This is the fixed left half of a drone's V tail, rising at 45° from the tail cone; 100 a year. In the panel's plane, x runs aft from the front rod and s outward from the V's apex. Two 6 mm rods at x = 0 and 79 carry it and end at s = 109; a 10 x 5 mm plug enters at x = 25. A ruddervator hinges on a 2 mm wire through x = 95.5, s = 75, swept 8.7°, from 8 inboard to 171 outboard of that point. Its servo (28 x 26 x 10) has its shaft 53 ahead of the hinge, behind a 50 x 42 x 1 lid in the panel's underside, turned 11° from the servo. An M3 screw holds the panel down at x = 44, 12 from the centre plane, on a seat 45.5 above the apex. With its ruddervator it needs 0.035 m². The air load is 12 N. A propeller turns behind x = 195.

A thin foil must hold a servo, a plug, two rods and a hinge. Sintered PA12 makes all that in one piece, without a tool for 100 a year.

The air load acts about 115 mm outside the root: 12 x 115 / 2 = 690 N mm a rod, or 33 MPa in a 6 mm rod. So the rods carry the bending, and the panel needs only a 1.2 mm wall with solid webs round their 6.3 mm holes. The trailing edge is 1.2 mm too, which sinters cleanly.

The foil's thickness is 8.5% of the chord plus 2.6 mm, about 17 mm at the servo, which hides its 10 mm case. The lid sinks into a recess with four screw holes. It is flat and the skin is curved, so it lies about 1.4 mm deep at its front edge and stands up to 0.7 mm proud at its rear. The servo's opening is also the way out for loose powder. A round cove takes the ruddervator's nose.

The root is cut to the tail cone, and a 3 mm tab reaches over to the seat for the screw. The outline ends about 160 mm behind the front rod, well clear of the propeller.

The part in CadQuery (millimetres):

```python
"""Tail panel left.

It is drawn lying flat. x runs aft from the drone's nose, so the front rod, the brief's x = 0, is at 1041 here; s runs toward -y from the V's apex, and +z is the panel's upper side. The right panel is built first and then mirrored.
"""

import math
import cadquery as cq

BOND = 0.15  # glue line
PILOT = 1.7  # hole for a 2.2 tapping screw
CLEAR = 3.4  # clearance hole for a 3 screw
FUSELAGE = [  # station, half width, keel, crown, widest line, fullness above and below (2 is an ellipse)
    (0, 0, 141, 141, 141, 2, 2),
    (9, 28, 123, 165, 142, 2.1, 2.1),
    (35, 54, 105, 189, 145, 2.2, 2.2),
    (84, 79, 94, 214, 151, 2.4, 2.2),
    (150, 91, 89, 237, 158, 2.5, 2.2),
    (250, 95, 85, 255, 166, 2.5, 2.2),
    (416, 95, 86, 258, 171, 2.5, 2.2),
    (550, 91, 90, 256, 175, 2.5, 2.2),
    (680, 77, 103, 249, 181, 2.4, 2.2),
    (815, 59, 129, 244, 189, 2.3, 2.1),
    (950, 41, 158, 239, 199, 2.1, 2),
    (1080, 29, 176, 234, 205, 2, 2),
    (1193, 22.5, 186.5, 231.5, 209, 2, 2),
]
TAIL_END = FUSELAGE[-1][0]
HINGE_WIRE = 2
RUDDER_AT, RUDDER_SWEEP, RUDDER_SPAN = (1136.5, 75), 8.7, (-8, 171)
RUDDER_WIRE = (RUDDER_SPAN[0] - 20, RUDDER_SPAN[1] + 12)
FLAP_GAP = 0.8
SERVO_AT = (-53, -1.6)
SERVO_CASE = (-20, 8, 4, 30, -5, 5)  # from the output shaft
COVER, COVER_HOLES = (50, 42, 1), (43, 35)
TAIL_COVER = (-4.5, 15.5, 11)
V_APEX, V_ANGLE = 189, 45
TAIL_NOSE = [(15, 960), (130, 1016), (236, 1068), (251, 1078), (263, 1091), (278, 1124), (283, 1165)]  # span, leading edge
TAIL_EDGE = [(37, 1170), (283, 1201)]
TAIL_THICK, TAIL_WALL, EDGE_T = (0.085, 2.6), 1.2, 1.2  # thickness is a share of the chord plus a constant
TAIL_RODS, TAIL_ROD, TAIL_ROD_L, TAIL_ROD_FROM = (1041, 1120), 6, 100, 9
TAIL_LEAD = 1066
TAIL_PLUG, TAIL_PLUG_SPAN = (10, 5), 35
TAIL_BAR, TAIL_BAR_X, TAIL_SEAT = (12, 34, 9.5), 1085, 234.5  # a bar stands through the tail cone's crown between the panels, and its top is the seat
TAIL_TAB, TAIL_SCREW_Y = (14, 3), 12  # each panel's tab is screwed down on it

X_AXIS, Z_AXIS = (1, 0, 0), (0, 0, 1)
LAID_FLAT = cq.Location((0, 0, 0), X_AXIS, -V_ANGLE) * cq.Location((0, 0, -V_APEX))  # from the drone's frame to the panel's
RUDDER_HINGE = cq.Location((*RUDDER_AT, 0), Z_AXIS, -RUDDER_SWEEP)
SERVO = cq.Location((SERVO_AT[0], 0, SERVO_AT[1]))


def between(rows, t):
    """The values at t on the straight line through two rows (t, values...)."""
    a, b = rows
    return [u + (v - u) * (t - a[0]) / (b[0] - a[0]) for u, v in zip(a[1:], b[1:])]


def running_length(points):
    """The distance along the points to each of them."""
    run = [0]
    for a, b in zip(points, points[1:]):
        run.append(run[-1] + math.dist(a, b))
    return run


def smooth(rows, t):
    """The values at t on curves that pass through the rows (t, values...) and never overshoot them."""
    t = min(max(t, rows[0][0]), rows[-1][0])
    k = min(sum(r[0] <= t for r in rows), len(rows) - 1) - 1

    def rate(i):
        return [(v - u) / (rows[i + 1][0] - rows[i][0]) for u, v in zip(rows[i][1:], rows[i + 1][1:])]

    def slope(i):
        return [2 * p * q / (p + q) if p * q > 0 else 0 for p, q in zip(rate(max(i - 1, 0)), rate(min(i, len(rows) - 2)))]

    h = rows[k + 1][0] - rows[k][0]
    s = (t - rows[k][0]) / h
    return [
        (1 + 2 * s) * (1 - s) ** 2 * a + s * (1 - s) ** 2 * h * p + s * s * (3 - 2 * s) * b + s * s * (s - 1) * h * q
        for a, b, p, q in zip(rows[k][1:], rows[k + 1][1:], slope(k), slope(k + 1))
    ]


def oval(x, half, bottom, top, mid, above, below):
    """A section across x: two superelliptic arches that meet at the widest line."""
    edges = []
    for high, power in ((top - mid, above), (bottom - mid, below)):
        turns = [k * math.pi / 400 for k in range(401)]
        fine = [
            (
                x,
                half * math.copysign(abs(math.cos(t)) ** (2 / power), math.cos(t)),
                mid + high * (math.sin(t) ** (2 / power) if 0 < k < 400 else 0),
            )
            for k, t in enumerate(turns)
        ]
        run = running_length(fine)
        points = [cq.Vector(*fine[0])]
        for k in range(1, 12):
            s = run[-1] * k / 12
            i = sum(r <= s for r in run) - 1
            share = (s - run[i]) / (run[i + 1] - run[i])
            points.append(cq.Vector(*(a + (b - a) * share for a, b in zip(fine[i], fine[i + 1]))))
        points.append(cq.Vector(*fine[-1]))
        ways = [cq.Vector(0, 0, way * math.copysign(run[-1] / 12, high)) for way in (1, -1)]
        edges.append(cq.Edge.makeSpline(points, tangents=ways, parameters=list(range(13)), scale=False))
    return cq.Wire.assembleEdges(edges)


def girth(x, gap):
    """The sizes of the fuselage at x, taken gap outside its skin."""
    table = [(math.sqrt(r[0]), *r[1:]) for r in FUSELAGE]
    near = [
        (smooth(table, math.sqrt(max(x - gap * math.sin(a), 0))), gap * math.cos(a))
        for a in (k * math.pi / 24 for k in range(-11, 12))
    ]
    return max(s[0] + h for s, h in near), min(s[1] - h for s, h in near), max(s[2] + h for s, h in near), *near[11][0][3:]


def stations(first, last, count):
    """Stations that crowd toward a round nose."""
    return [first + (last - first) * ((k + 0.6) / (count + 0.6)) ** 2 for k in range(count + 1)]


def hull(gap):
    """The fuselage as one solid, grown by gap, that runs out of the tail."""
    return cq.Solid.makeLoft([oval(x, *girth(x, gap)) for x in stations(0, TAIL_END + 2, 40)])


def half_thickness(t, thick):
    return 5 * thick * (0.2969 * math.sqrt(t) - 0.126 * t - 0.3516 * t**2 + 0.2843 * t**3 - 0.1036 * t**4) + EDGE_T / 2 * t


def foil(span, nose, tail, thick, wall=0.0):
    """A symmetric section at y = span; with a wall, the room inside it."""
    first, last = (0.22, 0.9) if wall else (0, 1)
    shares = [(first + (last - first) * k / 12) ** 2 for k in range(13)]
    upper, lower = (
        cq.Edge.makeSpline(
            [cq.Vector(nose + (tail - nose) * t, span, side * (half_thickness(t, thick) - wall)) for t in shares],
            parameters=list(range(13)),
        )
        for side in (1, -1)
    )
    edges = [upper, cq.Edge.makeLine(upper.endPoint(), lower.endPoint()), lower]
    if wall:
        edges.append(cq.Edge.makeLine(lower.startPoint(), upper.startPoint()))
    return cq.Wire.assembleEdges(edges)


def tail_thickness(nose, tail):
    return TAIL_THICK[0] * (tail - nose) + TAIL_THICK[1]


def surface(nose_rows, edge_rows, wall=0.0, share=1.0):
    """The tail panel as one solid, or the room inside the first share of it."""
    run = running_length(nose_rows)
    table = [(r, *p) for r, p in zip(run, nose_rows)]
    sections = []
    for k in range(20):
        span, nose = smooth(table, run[-1] * share * k / 19)
        tail = between(edge_rows, span)[0]
        sections.append(foil(span, nose, tail, tail_thickness(nose, tail), wall))
    return cq.Workplane(obj=cq.Solid.makeLoft(sections))


def block(x0, x1, y0, y1, z0, z1, place=cq.Location((0, 0, 0))):
    corner = cq.Plane(place * cq.Location((x0, y0, z0)))
    return cq.Workplane(corner).box(x1 - x0, y1 - y0, z1 - z0, centered=False)


def along_span(x, z, d, y0, y1, place=cq.Location((0, 0, 0))):
    start = cq.Plane(place * cq.Location((x, y0, z), X_AXIS, -90))
    return cq.Workplane(start).circle(d / 2).extrude(y1 - y0)


def rudder_half(y):
    """Half the panel's thickness at y along the rudder's hinge."""
    x, span, _ = (RUDDER_HINGE * cq.Location((0, y, 0))).toTuple()[0]
    nose, tail = smooth(TAIL_NOSE, span)[0], between(TAIL_EDGE, span)[0]
    return half_thickness((x - nose) / (tail - nose), tail_thickness(nose, tail))


def make_tail_panel_right():
    bay, (y0, y1) = RUDDER_HINGE * SERVO, RUDDER_SPAN
    lid = cq.Plane(bay * cq.Location((*TAIL_COVER[:2], 0), Z_AXIS, TAIL_COVER[2]))
    low, cove = SERVO_CASE[4], rudder_half(y0) + 0.6
    rod_end = TAIL_ROD_FROM + TAIL_ROD_L
    under_lid = cq.Workplane(lid).workplane(offset=-15)

    room = surface(TAIL_NOSE, TAIL_EDGE, TAIL_WALL, 0.84)
    for x in TAIL_RODS:
        room = room.cut(block(x - 4.5, x + 4.5, 0, rod_end + 2, -15, 15))
    room = (
        room.cut(block(-cove - TAIL_WALL, 60, -80, y1 + 16, -15, 15, RUDDER_HINGE))
        .cut(under_lid.rect(COVER[0] + 3, COVER[1] + 3).extrude(15 + low + 1.5).edges("|Z").fillet(3))
        .cut(under_lid.rarray(*COVER_HOLES, 2, 2).circle(3).extrude(30))
        .cut(block(TAIL_LEAD - 7, TAIL_LEAD + 7, 0, TAIL_PLUG_SPAN + 9, -15, 15))
    )

    top, flank = TAIL_SEAT + TAIL_TAB[1], TAIL_BAR[1] / 2 + 1
    tab = (
        cq.Workplane("YZ", origin=(TAIL_BAR_X, 0, 0))
        .polyline([(TAIL_SCREW_Y - 6, TAIL_SEAT), (TAIL_SCREW_Y - 6, top), (41, top), (25, 221), (flank, 225), (flank, TAIL_SEAT)])
        .close()
        .extrude(TAIL_TAB[0] / 2, both=True)
        .cut(cq.Workplane("XY", origin=(TAIL_BAR_X, TAIL_SCREW_Y, TAIL_SEAT)).circle(CLEAR / 2).extrude(TAIL_TAB[1]))
    )

    rudder_nose = (
        cq.Workplane(cq.Plane(RUDDER_HINGE))
        .polyline([(0, y0 - FLAP_GAP), (cove, y0 - FLAP_GAP), (rudder_half(y1) + 0.6, y1 + FLAP_GAP), (0, y1 + FLAP_GAP)])
        .close()
        .revolve(360, (0, 0, 0), (0, 1, 0))
    )
    panel = (
        surface(TAIL_NOSE, TAIL_EDGE)
        .union(cq.Workplane(obj=tab.val().moved(LAID_FLAT)))
        .cut(room)
        .cut(block(-3.8, 60, y0 - FLAP_GAP, y1 + FLAP_GAP, -15, 15, RUDDER_HINGE))
        .cut(rudder_nose)
        .cut(along_span(0, 0, HINGE_WIRE + 0.2, -80, RUDDER_WIRE[1] + 0.5, RUDDER_HINGE))
        .cut(under_lid.rect(COVER[0] + 0.6, COVER[1] + 0.6).extrude(15 + low).edges("|Z").fillet(3.3))
        .cut(cq.Workplane(lid).workplane(offset=low).rarray(*COVER_HOLES, 2, 2).circle(PILOT / 2).extrude(7))
        .cut(block(SERVO_CASE[0] - 0.5, SERVO_CASE[1] + 0.5, -2.5, SERVO_CASE[3] + 0.5, -15, SERVO_CASE[5] + 0.3, bay))
    )
    for x in TAIL_RODS:
        panel = panel.cut(along_span(x, 0, TAIL_ROD + 2 * BOND, 0, rod_end))

    # The room of a connector that is bonded in along the span.
    wide, high = TAIL_PLUG[0] / 2 + BOND, TAIL_PLUG[1] / 2 + BOND
    return (
        panel.cut(block(TAIL_LEAD - wide, TAIL_LEAD + wide, 0, TAIL_PLUG_SPAN + 10, -high, high))
        .cut(cq.Workplane(obj=hull(BOND).moved(LAID_FLAT)))
        .cut(block(900, 1300, 0, TAIL_NOSE[0][0] + 12, -20, 20))
    )


result = make_tail_panel_right().mirror("XZ")
```
